When a mower's floating deck meets a bump, it slides over it on its sides. Those sides are 3 mm steel, and the blade's tips pass 4 mm inside them, so a dent means a strike. Add something to each side that takes the wear and keeps it straight: two a deck, 800 a year.

Measure from the deck's top and its mid-length. The side's lower edge is 69 mm down over the middle 292 mm. From there it rises toward both ends, at 33 mm in 211. Two 8 mm holes, 46 mm down and 170 mm either side of the middle, are there to locate your part. A frame plate passes 8 mm outside the deck's side. One side may carry the whole deck, 45 kg, over stones and wet soil.

A flat plate on the outside of the wall does both jobs. I use 5 mm S235, laser-cut and welded on, which leaves 3 mm to the frame plate. Even if the two plates only bend side by side, the wall becomes (5³ + 3³) / 3³ = 5.6 times as stiff, right where the tips pass.

The sole is 71 mm below the deck's top, 2 mm under the wall's edge, so the thick plate wears first. It is flat for about 280 mm. Both ends then rise to 62 mm, level with the wall's edge there, with a 60 mm radius where the rise begins, so the skid climbs onto turf in either direction.

It is 384 mm long and reaches up to 30 mm below the top. The two 8 mm holes take pins that hold it in place for welding. It is the same from end to end, so one cut piece serves both sides.

The part in OpenSCAD (millimetres):

```openscad
// Skid. The deck's top lies on y = 0.

$fn = 96;

SIDES = [-1, 1];  // left, right

// skids stiffen the sides beside the blade
SKID_T = 5;
SKID_L = 384;
SKID_FLAT = 292;
SKID_TOP = 30;
SKID_NOSE = 62;
SKID_SOLE = 71;

// pinned here for welding
SKID_HOLES = [for (s = SIDES) [s * 170, -46]];
SKID_HOLE_D = 8;

ARC_STEPS = 24;  // segments in each rounded corner

function unit(v) = v / norm(v);
function xy(p) = [p[0], p[1]];

// Arc that rounds a convex corner, counterclockwise.
function arc(before, here, after, radius) =
    let (
        back = unit(before - here),
        on = unit(after - here),
        half = acos(back * on) / 2,
        centre = here + unit(back + on) * radius / sin(half),
        start = here + back * radius / tan(half) - centre,
        from = atan2(start[1], start[0]),
        turn = 180 - 2 * half
    )
    [for (i = [0 : ARC_STEPS])
        let (a = from + turn * i / ARC_STEPS)
        centre + radius * [cos(a), sin(a)]];

// A convex face from counterclockwise corners [x, y, radius].
module outline(points) {
    n = len(points);
    polygon([
        for (k = [0 : n - 1])
            each arc(xy(points[(k + n - 1) % n]), xy(points[k]),
                     xy(points[(k + 1) % n]), points[k][2])
    ]);
}

module skid() {
    end = [
        [SKID_FLAT / 2, -SKID_SOLE, 60],
        [SKID_L / 2, -SKID_NOSE, 6],
        [SKID_L / 2, -SKID_TOP, 6]
    ];
    linear_extrude(height = SKID_T)
        difference() {
            outline(concat(end, [for (i = [2 : -1 : 0]) [-end[i][0], end[i][1], end[i][2]]]));
            for (p = SKID_HOLES)
                translate(p) circle(d = SKID_HOLE_D);
        }
}

skid();
```
